At the outer end of a conveyor frame, a round tie rod keeps two steel legs at their distance. This part joins one end of the rod to one leg.
- The rod is 25.4 mm in diameter, runs square across the frame and has an M8 thread in its end.
- The leg is 50.8 mm square tube. Its centre line lies 63 mm behind the rod's axis.
- The part sits on the leg's inner face.
- An M8 screw goes in from outside the frame, so head and key must pass clear of the leg.
- Load: 300 N along the rod, either way.
- The same part serves both legs. 60 a year.

A flat tab does this: S235 plate, 98 by 40 by 10 mm, laser cut and welded to the leg.

The rod's axis is 37.6 mm beyond the leg's edge, so the screw and its key have a clear path through the 9 mm hole. The tab runs 22 mm past the axis and is 40 mm wide, which gives the whole end of the 25.4 mm rod a flat seat. At the other end it laps the leg by 38 mm for the weld.

The rod's 300 N bends the tab at the leg's edge: 300 × 37.6 = 11.3 N·m, over 667 mm³, is 17 MPa. The outline is symmetrical, so the tab fits either leg.

The model, in CadQuery:

```python
"""Tie tab."""

import cadquery as cq

CLEAR = {4: 4.5, 5: 5.5, 6: 6.6, 8: 9, 10: 11}
PLATE = 10


def make_tie_tab():
    x0, x1 = -76, 22
    return (
        cq.Workplane("XY")
        .box(x1 - x0, 40, PLATE)
        .translate(((x0 + x1) / 2, 0, 0))
        .edges("|Z")
        .fillet(4)
        .faces(">Z")
        .workplane(origin=(0, 0, 0))
        .hole(CLEAR[8])
    )


result = make_tie_tab()
```
